- Encloses the back of a loudspeaker on a robot's front plate, behind a perforated cover.
- Datum: a point on the plate's outer face; the loudspeaker looks away from the plate.
- Loudspeaker: 280 g, flange 78 mm square and 2 mm thick, basket 70 mm across, magnet 44 mm across and 34 mm deep. Four 2.9 x 9.5 mm tapping screws at 63 x 63 mm.
- Plate: 2.5 mm steel with 4.5 mm holes 30 mm above and below the datum, for M4 x 8 screws from behind. The cable comes through at the datum in a grommet, whose flange is 21 mm across and 2 mm high. The box is screwed on over a film of flange sealant.
- Room: 57 mm to one side, 62 mm to the other, 56 mm below, and 60 mm deep with loudspeaker and screw heads.
- Damp outside air, no direct rain.
- 240 a year.

A loudspeaker needs a closed volume behind its cone, and the neighbours leave room for a box 88 mm square and 50 mm deep. With 3 mm walls it holds about 0.3 litre. The magnet ends 13 mm above the floor, which leaves space for the cable.

It is printed in ASA, which stands weather. A closed box with inner bosses would have to be moulded in two pieces and joined, since a plain core can't leave a hollow wider than its mouth, whereas here the supports come out through the 71 mm mouth.

Four bosses reach 11 mm back from the front face and give the tapping screws their length. Two more rise 10 mm from the plate and take M4 threaded inserts. They end 6 mm below the magnet. A 22 mm hole in the floor slips over the grommet's flange, so the box lies flat on the plate, which closes it with the film of sealant between them.

The part in build123d (millimetres):

```python
"""Speaker box."""

from build123d import *

SIDES = (1, -1)
UP = (Align.CENTER, Align.CENTER, Align.MIN)
DOWN = (Align.CENTER, Align.CENTER, Align.MAX)
WALL = 3
SPEAKER_BOX = (88, 88, 50)
SPEAKER_PITCH = 63
SPEAKER_SCREW_DZ = 30
SPEAKER_GROMMET = 16


def corners_of(size, margin, at=(0, 0)):
    return [(at[0] + s * (size[0] / 2 - margin), at[1] + e * (size[1] / 2 - margin)) for s in SIDES for e in SIDES]


SPEAKER_SCREWS = corners_of((SPEAKER_PITCH, SPEAKER_PITCH), 0)

wide, high, deep = SPEAKER_BOX
with BuildPart() as box:
    with BuildSketch():
        RectangleRounded(wide, high, 6)
    extrude(amount=deep)
    with BuildSketch(Plane.XY.offset(WALL)):
        RectangleRounded(wide - 2 * WALL, high - 2 * WALL, 3)
    extrude(amount=deep - 2 * WALL, mode=Mode.SUBTRACT)
    with Locations((0, 0, deep)):
        Hole(35.5, WALL)
    Cylinder(SPEAKER_GROMMET / 2 + 3, WALL, align=UP, mode=Mode.SUBTRACT)
    with Locations(*[(x, y, deep) for x, y in SPEAKER_SCREWS]):
        Cylinder(4, 11, align=DOWN)
        Hole(1.15, 9.5)
    with Locations(*[(0, e * SPEAKER_SCREW_DZ) for e in SIDES]):
        Cylinder(5.5, 10, align=UP)
        Cylinder(2.5, 8, align=UP, mode=Mode.SUBTRACT)  # M4 inserts

result = box.part
```
